A drone's batteries ride on a sled that slides forward along a flat tray; at the end of its travel the sled must be stopped and its nose kept from lifting. The nose carries a tongue 22 mm wide and 3.2 mm thick, which runs 1 mm above the tray and widens to 28.6 mm at its root. Two M4 screws come up through the tray, 21 mm either side of the middle and 6.35 mm ahead of where the sled's front edge must stop. Ahead of the sled's front edge the tray is flat for 18 mm, but in the middle the end of an M4 screw from the rack's front stands over it, 13.9 mm ahead of that edge and with its underside 9.7 mm above the tray. Sled and packs weigh 11 kg, and a rebound at 8 g lifts the nose with half of that, about 430 N. Sixty a year.

A low bridge over the tongue does both jobs: its rear face stops the sled and its roof holds the nose down. I saw it from 12.7 mm square 6061 bar, which fits the 18 mm of flat tray and clears the screw's end by 1.2 mm, so only the tunnel and two threads remain to be cut.

The tunnel is 29 mm wide and 4.7 mm high. That leaves 0.5 mm over the tongue and 0.2 mm a side at its root, so the sled enters easily. It does not centre the sled: the root is a 3.3 mm fillet that runs out flat into the sled's front edge, and a sled 0.7 mm off the middle stops on it only 0.04 mm early. The rack's side frames guide the sled, with 0.7 mm a side, and the stop needs no better.

Above the tunnel 8 mm of bar remains. With 430 N in the middle of a 29 mm span, the stress is 430 x 29 / 4 / 135 = 23 MPa. The bar is 56 mm long, which gives each foot 13.5 mm, enough round an M4 thread tapped through the full height.

The model, in FreeCAD:

```python
"""Battery stop. A bridge on the tray, which takes the sled's tongue."""

import FreeCAD as App
import Part
from FreeCAD import Vector

UP = Vector(0, 0, 1)


def grid(xs, ys, z=0.0):
    return [Vector(x, y, z) for x in xs for y in ys]


def both(value):
    return (-value, value)


SHEET_T = 2.28
RACK_Z = 305
TRAY_Z = RACK_Z + SHEET_T
RUNNER = (12, 1)
SLED_FLOOR = 3.2
SLED_TONGUE = (11, 11)
SLED_Z = TRAY_Z + RUNNER[1]
PACK_Z = SLED_Z + SLED_FLOOR
TONGUE_ROOT, STOP_BAR, STOP_L = 3.3, 12.7, 56
STOP_TUNNEL = (2 * (SLED_TONGUE[0] + TONGUE_ROOT + 0.2), PACK_Z - TRAY_Z + 0.5)
STOP_HOLES = (grid(both(21), (0,)), UP, 4, STOP_BAR)


def block(xs, ys, zs):
    """A box between two values on each axis."""
    return Part.makeBox(xs[1] - xs[0], ys[1] - ys[0], zs[1] - zs[0], Vector(xs[0], ys[0], zs[0]))


def drill(shape, points, way, d, depth):
    """Threads stand at their major diameter."""
    return shape.cut([Part.makeCylinder(d / 2, depth, point, way) for point in points])


part = block(both(STOP_L / 2), both(STOP_BAR / 2), (0, STOP_BAR))
part = part.cut(block(both(STOP_TUNNEL[0] / 2), both(STOP_BAR), (0, STOP_TUNNEL[1])))
part = drill(part, *STOP_HOLES)

result = part
Part.show(result)
```
